A robot arm stands on a square pedestal, and this part joins the two. We need 300 a year. Positions are from the pedestal's centre.

- Below: four posts, 19 mm square, each with an M6 thread in its top, at ±81.6 mm in both directions. The pedestal is 186 mm square outside.
- Above: the arm's round foot, 160 mm across, with a flange 10 mm thick. It has four 6.6 mm holes on a 124 mm circle, at 75, 135, 255 and 315 degrees, and is bolted on from above with M6 × 16 screws.
- Outside the foot nothing may stand above the surface, as hands rest there.
- Load: 66 Nm of overturning from any side, and about 140 N of weight.
- Stay within 220 mm square. Indoor use.

This is a flat part with holes, so it is laser-cut from 6.35 mm 6061 plate, then drilled and tapped. It is painted against wear by hands.

The thickness follows from the foot's screws. An M6 × 16 leaves 6 mm below the 10 mm flange, and the plate gives it thread over that whole length, so no nuts are needed inside the pedestal. As a beam between the posts the plate carries half the 66 Nm on each side. Across a section with one hole that is 33,000 / (190 × 6.35² / 6) = 26 MPa, which is low for this alloy.

The four screws into the posts are countersunk, so nothing stands up outside the foot. The cones are 3.4 mm deep and leave 2.9 mm of plate under them. At 196 mm square the plate overhangs the pedestal by 5 mm all round and covers the panels' top edges. Its corners are rounded to 3 mm. Laser-cutting leaves the edges round its top and bottom faces sharp, and they would cut the hands that rest there. Both therefore have a 0.5 mm chamfer all round, made after laser-cutting and before painting.

The model, in build123d:

```python
"""Top plate."""

import math
from build123d import *

CLEAR = {2: 2.4, 2.5: 2.9, 3: 3.4, 4: 4.5, 5: 5.5, 6: 6.6}
SUNK_HEAD = 2.24  # ISO 10642, times the thread
PEDESTAL_W = 186
POST_W = 19.05
PANEL_T = 1.9
POST_AT = PEDESTAL_W / 2 - PANEL_T - POST_W / 2
PLATE_W, PLATE_T = 196, 6.35
PLATE_BREAK = 0.5  # hands rest on the plate, so its outline is broken at top and bottom
MOUNT_BOLT_R = 62
MOUNT_BOLTS = (75, 135, 255, 315)


def polar(r, angle):
    return r * math.cos(math.radians(angle)), r * math.sin(math.radians(angle))


def on_face(r, z, angles, back=False):
    """Places on a bolt circle; their z points out of the face."""
    return [Pos(*polar(r, a), z) * Rot(180 * back, 0, 0) for a in angles]


def corners(x, y, z, back=False):
    return [Pos(i * x, j * y, z) * Rot(180 * back, 0, 0) for i in (1, -1) for j in (1, -1)]


def half_section(*points):
    """The sketch of a turned piece: (r, z), or (r, z, chamfer)."""
    out = []
    for k, p in enumerate(points):
        here = Vector(*p[:2])
        out += [here + (Vector(*points[j % len(points)][:2]) - here).normalized() * p[2] for j in (k - 1, k + 1)] if len(p) > 2 else [here]
    return Plane.XZ * Face(Wire.make_polygon(out))


def bore(places, *profile):
    """Cuts a turned hole of (r, z) at each place."""
    tool = Solid.revolve(half_section((0, profile[0][1]), *profile, *([(0, profile[-1][1])] if profile[-1][0] else [])), 360, Axis.Z)
    add([at * tool for at in places], mode=Mode.SUBTRACT)


def drilled(places, d, depth):
    bore(places, (d / 2, 0), (d / 2, -depth))


def countersunk(places, d, depth):
    head, hole = SUNK_HEAD * d / 2, CLEAR[d] / 2
    bore(places, (head + 0.5, 0.5), (hole, hole - head), (hole, -depth))


with BuildPart() as plate:
    with BuildSketch():
        RectangleRounded(PLATE_W, PLATE_W, 3)
    extrude(amount=PLATE_T)
    levels = plate.edges().group_by(Axis.Z)
    chamfer([*levels[0], *levels[-1]], PLATE_BREAK)
    countersunk(corners(POST_AT, POST_AT, PLATE_T), 6, PLATE_T)
    drilled(on_face(MOUNT_BOLT_R, PLATE_T, MOUNT_BOLTS), 6, PLATE_T)

result = plate.part
```
